Base of a 15 kg table robot, 3,000 a year. Datum: spin centre on the table top, under the wheels; x left, y to the tail, z up, mm.

- Two rails stand on it at z 20.5, x ±112 to ±120: M4 at y −100, −59, 59, 110; 4 mm dowels at y −88 and 94, aiming the wheels within 0.1°.
- Wheels: 100 × 25, centred x ±135, z 50.
- Casters need 30 radius about y −151 and 148.
- A hand reaches the cut-outs for wheels and casters: no sharp edges there.
- Battery, y 30 to 115, held fore and aft.
- Tag coil beneath, centred y −5, 120 × 50: no metal above.
- Tilt frame: M5 (−45, −110/−70); M4 (−116, −110/−70).
- Shell posts, M4: (±138, ±59), (±129, ±125).
- Belly, M4 from below: (±76, ±148), (127, −92), (−106, 104).
- Caster mounts, M4: (±48, −163/−139), (−60, 133/163), (40, 148).
- Boards and fuses, M3: (±70, −36/20), (20/106, −119/−80), (−24, −121.5/−61.5), (73/117, 133), (−130, 70/114).
- Tail block: M3 at x ±49.5, z 35, on y 175.5.
- Drain 12 × 26 at (−90, −90).
- Room: radius 189, x ±144, corners rounded at 79.

Nearly everything here is a hole pattern on one level, with a few upright faces, so I cut it from one sheet by laser and bend the uprights from it. It is 2.5 mm 5052-H32, which bends at a radius of one thickness.

Five tabs rise from the sheet. A 100 mm wide one and two of 20 mm hold the battery fore and aft with 0.5 mm play at each end. Two at the tail take the block's M3 nuts.

The front dowel holes are 4.02 and place each rail. A laser does not cut that closely, so they are cut at 3.8 and reamed. The rear ones are slots 6 long and 4.2 wide: the 182 mm between dowels may scatter, while 0.2 mm of side play over that length is 0.06°, inside the 0.1° asked.

A 128 × 79 hatch leaves no sheet above the coil, with 10 mm corner radii. The wheel cut-outs start at x ±120, flush with the rails, and leave 2.5 mm to the tyres. Screws that end in the sheet do so in pressed-in nuts or standoffs, so their holes are 5.4 for M4 and 4.2 for M3.

The edges that a laser leaves can cut a hand that reaches in, so those of the wheel and caster cut-outs are broken by 0.3 mm on both faces. The outline runs into the wheel cut-outs without a sharp corner, so the break goes on round it to the tail.

CAD program (build123d, mm):

```python
"""Chassis."""

import math
from build123d import *

def polar(r, angle, about=(0, 0)):
    return (about[0] + r * math.cos(math.radians(angle)), about[1] + r * math.sin(math.radians(angle)))


FRONT_CASTER_Y, CASTER_Y = -151, 148
LENGTH, WIDTH, CORNER_R = 400, 310, 90
ARM_Y = -90
POSTS = [(sx * x, sy * y) for x, y in ((138, 59), (129, 125)) for sx in (-1, 1) for sy in (-1, 1)]
WHEEL_BAY_X, WHEEL_BAY_HALF = 120.5, 53
BELLY_SCREWS = [(x, y) for x in (-76, 76) for y in (-148, 148)] + [(127, -92), (-106, 104)]
CHASSIS_Z, CHASSIS_T, CHASSIS_INSET = 18, 2.5, 11
HATCH_HALF, HATCH_Y0, HATCH_Y1, HATCH_R, FLANGE_HALF, FLANGE_Z = 64, -46, 27, 10, 50, 35
STOP_TAB_X, BLOCK_TAB_Y = 75, 175.5
CHASSIS_HALF, CHASSIS_TAIL_Y = WIDTH / 2 - CHASSIS_INSET, BLOCK_TAB_Y - 2 * CHASSIS_T
WHEEL_CUT_X = WHEEL_BAY_X - 0.5
WHEEL_CUT_R = 8
WHEEL_CUT_CORNER_R = 2
EDGE_BREAK = 0.3  # a hand reaches the cut-outs for wheels and casters, so their edges are broken on both faces
GEARBOX_X = 112
BRACKET_T = 8
RAIL_X = GEARBOX_X + BRACKET_T / 2
RAIL_SCREW_YS = (-100, -59, 59, 110)
RAIL_DOWEL_YS = (-88, 94)
DOWEL_SLIP_D = 4.02
RAIL_DOWEL_SLOT = (6, 4.2)  # the front dowel places a rail; the rear one, in this slot, aims its wheel within 0.1 degree
CASTER_ROOM = 30  # radius kept free about each swivel
BRIDGE_SCREWS = [(x, y) for x in (-48, 48) for y in (-12, 12)]
SWING_X = -60
PIVOT_SCREW_YS = (-15, 15)
SPRING_X = 40
FRAME_FRONT = -128
FRAME_REAR = -52
FRAME_X1 = -30
FOOT_W = 30
FRAME_SCREW_YS = (FRAME_FRONT + 18, FRAME_REAR - 18)
FRAME_SCREWS, LUG_SCREWS = ([(x, y) for y in FRAME_SCREW_YS] for x in (FRAME_X1 - FOOT_W / 2, -RAIL_X))
SPOUT_X, SPOUT_L, SPOUT_W, SPOUT_PLAY = -90, 26, 12, 1
BATTERY_W = 85
BATTERY_Y = 72.5
FUSES = [((95, 133), 0), ((-130, 92), 90)]
FUSE_EAR = 22
BLOCK_Z = 35
BLOCK_SCREW_X = 49.5
STACK_HOLES = [(x, y) for x in (20, 106) for y in (-119, -80)]
DRIVER_HOLES = [(-24, -121.5), (-24, -61.5)]
GUIDE_HOLES = [(x, y) for x in (-70, 70) for y in (-36, 20)]
CLEAR = {3: 3.4, 4: 4.5, 5: 5.5, 6: 6.6}  # ISO 273, medium


def across(y):
    """The plane at y whose sketch axes are x and z; it extrudes toward the nose."""
    return Plane.XZ.offset(-y)


def outline(corners):
    """A face through corners (u, v) or (u, v, radius)."""
    turning = sum(a[0] * b[1] - a[1] * b[0] for a, b in zip(corners, [*corners[1:], corners[0]]))
    with BuildSketch(mode=Mode.PRIVATE) as sketch:
        Polygon(*[c[:2] for c in corners][::1 if turning > 0 else -1], align=None)
        for u, v, radius in (c for c in corners if len(c) == 3):
            fillet(sketch.vertices().sort_by_distance((u, v, 0))[0], radius)
    return sketch.sketch.face()


def body_plan(inset):
    """Both ends are arcs about the spin centre."""
    with BuildSketch(mode=Mode.PRIVATE) as plan:
        Circle(LENGTH / 2 - inset)
        Rectangle(WIDTH - 2 * inset, 2 * LENGTH, mode=Mode.INTERSECT)
        fillet(plan.vertices(), CORNER_R - inset)
    return plan.sketch.face()


def spout_plan(grow=0):
    x, y = SPOUT_W / 2 + grow, SPOUT_L / 2 + grow
    return opening(SPOUT_X - x, SPOUT_X + x, ARM_Y - y, ARM_Y + y, 4 + grow)


def bent(line, t):
    """Section of a sheet along a centre line with square corners; the inside radius is one thickness."""
    ways = [(Vector(b) - Vector(a)).normalized() for a, b in zip(line, line[1:])]
    lefts = [Vector(-w.Y, w.X) * t / 2 for w in ways]
    sides = []
    for side in (1, -1):
        corners = [tuple(Vector(line[0]) + lefts[0] * side)[:2]]
        for k, point in enumerate(line[1:-1]):
            inside = ways[k].cross(ways[k + 1]).Z * side > 0
            corners.append((*tuple(Vector(point) + (lefts[k] + lefts[k + 1]) * side)[:2], t if inside else 2 * t))
        sides.append([*corners, tuple(Vector(line[-1]) + lefts[-1] * side)[:2]])
    return outline(sides[0] + sides[1][::-1])


def upstand(x0, x1, face_y, way, base_z, top_z, t):
    """A tab bent out of a level sheet whose middle lies at base_z; its outer face at face_y looks along way."""
    middle = face_y - way * t / 2
    section = bent([(face_y - way * (2 * t + 1), base_z), (middle, base_z), (middle, top_z)], t)
    tab = Solid.extrude(Plane.YZ.offset(x0) * section, (x1 - x0, 0, 0))
    return tab.fillet(3, [e for e in tab.edges().filter_by(Axis.Y) if abs(e.center().Z - top_z) < 0.01])


def opening(x0, x1, y0, y1, radius=1):
    return outline([(x0, y0, radius), (x1, y0, radius), (x1, y1, radius), (x0, y1, radius)])


def both_rails(ys):
    return [(side * RAIL_X, y) for side in (1, -1) for y in ys]


BRIDGE_FEET = [(x, y + FRONT_CASTER_Y) for x, y in BRIDGE_SCREWS]
RAIL_DOWEL_HOLES, RAIL_DOWEL_SLOTS = (both_rails([y]) for y in RAIL_DOWEL_YS)
FUSE_FEET = [polar(side * FUSE_EAR, turn, place) for place, turn in FUSES for side in (-1, 1)]
SWING_FEET = [*[(SWING_X, CASTER_Y + y) for y in PIVOT_SCREW_YS], (SPRING_X, CASTER_Y)]
CLINCH = {3: (4.2, 6.3, 1.5), 4: (5.4, 7.9, 2), 5: (6.4, 8.7, 2)}  # self-clinching nuts: hole, body, height

t, middle = CHASSIS_T, CHASSIS_Z + CHASSIS_T / 2
stop_y = BATTERY_Y + BATTERY_W / 2 + 0.5
holes = {CLEAR[4]: POSTS + SWING_FEET + both_rails(RAIL_SCREW_YS) + LUG_SCREWS, CLEAR[5]: FRAME_SCREWS, DOWEL_SLIP_D: RAIL_DOWEL_HOLES,
         CLINCH[4][0]: BELLY_SCREWS + BRIDGE_FEET, CLINCH[3][0]: GUIDE_HOLES + FUSE_FEET + STACK_HOLES + DRIVER_HOLES}
with BuildPart() as chassis:
    with BuildSketch(Plane.XY.offset(CHASSIS_Z)) as flat:
        add(body_plan(CHASSIS_INSET))
        add(opening(-WIDTH, WIDTH, CHASSIS_TAIL_Y, LENGTH), mode=Mode.SUBTRACT)
        add(opening(-HATCH_HALF, HATCH_HALF, HATCH_Y0, HATCH_Y1 + 2 * t + 1, HATCH_R), mode=Mode.SUBTRACT)
        add(spout_plan(SPOUT_PLAY), mode=Mode.SUBTRACT)
        for x in (-STOP_TAB_X, STOP_TAB_X):
            add(opening(x - 13, x + 13, stop_y - 34, stop_y + 2 * t + 1), mode=Mode.SUBTRACT)
        with PolarLocations(WHEEL_CUT_X, 2):
            RectangleRounded(WIDTH, 2 * WHEEL_BAY_HALF, WHEEL_CUT_R, align=(Align.MIN, Align.CENTER), mode=Mode.SUBTRACT)
        fillet([v for v in flat.vertices() if math.dist((abs(v.X), abs(v.Y)), (CHASSIS_HALF, WHEEL_BAY_HALF)) < 0.01], WHEEL_CUT_CORNER_R)
        with Locations((0, FRONT_CASTER_Y)):
            Circle(CASTER_ROOM, mode=Mode.SUBTRACT)
        with Locations((0, CASTER_Y + 20)):
            SlotOverall(100, 2 * CASTER_ROOM, rotation=90, mode=Mode.SUBTRACT)
        with Locations(*RAIL_DOWEL_SLOTS):
            SlotOverall(*RAIL_DOWEL_SLOT, rotation=90, mode=Mode.SUBTRACT)
        for d, places in holes.items():
            with Locations(*places):
                Circle(d / 2, mode=Mode.SUBTRACT)
    extrude(amount=t)
    rims = [e for e in chassis.edges().filter_by(GeomType.CIRCLE) if round(e.radius, 3) in (WHEEL_CUT_R, CASTER_ROOM)]
    chamfer(rims, EDGE_BREAK)  # it runs on along all edges that join these arcs smoothly
    add(upstand(-FLANGE_HALF, FLANGE_HALF, HATCH_Y1, -1, middle, FLANGE_Z, t))
    for side in (-1, 1):
        add(upstand(side * STOP_TAB_X - 10, side * STOP_TAB_X + 10, stop_y, -1, middle, FLANGE_Z, t))
        add(upstand(side * (BLOCK_SCREW_X - 2.5) - 8, side * (BLOCK_SCREW_X - 2.5) + 8, BLOCK_TAB_Y, 1, middle, BLOCK_Z + 6, t))
    with BuildSketch(across(BLOCK_TAB_Y)):
        with Locations((-BLOCK_SCREW_X, BLOCK_Z), (BLOCK_SCREW_X, BLOCK_Z)):
            Circle(CLINCH[3][0] / 2)
    extrude(amount=t, mode=Mode.SUBTRACT)

result = chassis.part
```
